In a punch-down terminal, one metal piece must cut through a wire's insulation, grip the copper and carry 1.5 A into a circuit board. That piece is yours.

- Wire: solid copper, 0.40 to 0.51 across, pushed down from above. It comes to rest about 5.8 above the board's top face.
- Board: 0.8 thick, with a plated 0.85 hole. The piece must stand upright by itself until soldered.
- Plastic block around it: a pocket 2.25 x 0.65, from 3.8 to 8.5 above the board. Below that there is more room.
- Next terminal: 2.8 away, in line with the pocket's long side. Keep at least 0.4 between the metal pieces.

The plastic takes the tool's blow. Expect up to 200 terminations, indoors. We need 16,000,000 a year.

Sixteen million flat pieces a year call for a progressive die. The strip is phosphor bronze, 0.38 thick, tinned after stamping so that it solders and keeps a clean contact.

- **Slot:** 0.32 wide, so even a 0.40 conductor is squeezed. It is 0.84 of the strip's thickness, which a punch can still cut. A funnel 1.1 wide at the top leads the wire in.
- **Tines:** the slot's root is 2.4 above the board, which leaves about 3.4 of free tine below the wire. They taper from 2.3 to 1.8 across the pair, and a 0.5 eye rounds the root.
- **Body:** 2.3 wide, 0.5 from its neighbour. The shoulders stand on the board.
- **Tail:** 0.85 x 0.38 has a diagonal of 0.93, so its corners bite into the 0.85 hole. It stands 0.4 below the board for solder.

On the thickest wire the tines work close to yield, so repeated termination must be tested.

The model, in CadQuery:

```python
"""IDC fork. Flat, with its origin between the shoulders that stand on the board."""

import cadquery as cq

BOARD_T = 0.8
TAIL = 0.4
FORK_W, FORK_T, FORK_H, FORK_TIP_W, FORK_WAIST = 2.3, 0.38, 8.2, 1.8, 5.4  # tapered tines
FORK_SLOT, FORK_ROOT, FORK_EYE, FORK_MOUTH = 0.32, 2.4, 0.5, 1.1  # springs on conductors of 0.40 to 0.51 with 5 to 11 N
FORK_TAIL_W = 0.85


def both_sides(half):
    """The corners of an outline that is symmetric about the sketch's upright axis."""
    return half + [(-x, y) for x, y in half[::-1]]


def fork_edges():
    """The right half of a fork's outline, from the tail up, and of its slot."""
    outline = [(FORK_TAIL_W / 2, -BOARD_T - TAIL), (FORK_TAIL_W / 2, 0), (FORK_W / 2, 0), (FORK_W / 2, FORK_ROOT),
               (FORK_TIP_W / 2, FORK_WAIST), (FORK_TIP_W / 2, FORK_H)]
    return outline, [(FORK_SLOT / 2, FORK_ROOT), (FORK_SLOT / 2, FORK_H - FORK_MOUTH), (FORK_MOUTH / 2, FORK_H)]


outline, slot = fork_edges()
blank = (
    cq.Workplane("XY")
    .polyline(both_sides(outline)).close()
    .extrude(FORK_T / 2, both=True)
    .edges("|Z and (<Y or >Y)").fillet(FORK_T / 2)
)
slot_cut = cq.Workplane("XY").polyline(both_sides(slot)).close().extrude(FORK_T / 2, both=True)
eye = cq.Workplane("XY").center(0, FORK_ROOT).circle(FORK_EYE / 2).extrude(FORK_T / 2, both=True)

result = blank.cut(slot_cut).cut(eye)
```
